A control cabinet's door seals against a foam gasket. The cabinet's sheet has a lip along the top and bottom of the opening, but the two sides are open. Each side needs a strip that completes the sealing face. Two per cabinet, 300 a year.

Measured from the opening's vertical centreline, in the plane of the lips:

- The side wall's inner face is at 398 mm.
- The gasket bears from 388 to 396 mm.
- The lips' facing edges are 550 mm apart. The lips are 2 mm sheet, and the strip's face must be flush with theirs.
- A mounting panel 740 mm wide goes in through the opening, fully wired.
- The joints are permanent, and the cabinet is powder coated afterwards.
- Only the gasket presses on the strip.

The strip's width has a lower and an upper bound. To carry the gasket it must reach in from the wall at 398 mm to 388 mm, so 10 mm is the least. The panel's edge passes at 370 mm, so 28 mm is the most. At 20 mm the gasket has 10 mm of face to spare on its inner side, and the panel has 8 mm of room at each edge.

The length is 550 mm, which fills the gap between the lips. I use the same 2 mm as the lips, so the outer face comes flush when the backs are level, and the welds join equal thicknesses.

DC01 sheet suits welding and powder coating. The load is only the gasket's pressure, so the strip stays flat, with no fold. Laser cutting leaves straight ends for the butt joints, and the plain rectangle fits either side of the door.

CAD program (CadQuery, mm):

```python
"""Door jamb. Joins the shell's two lips, so that the gasket bears all round.

The origin is the middle of the strip's back face, 388 mm from the opening's centreline; y runs up, and z out toward the door.
"""

import cadquery as cq

CABINET_H = 600
CABINET_T = 2
CABINET_LIP = 25
JAMB_W = 20

result = cq.Workplane("XY").box(
    JAMB_W, CABINET_H - 2 * CABINET_LIP, CABINET_T, centered=(True, True, False)
)
```
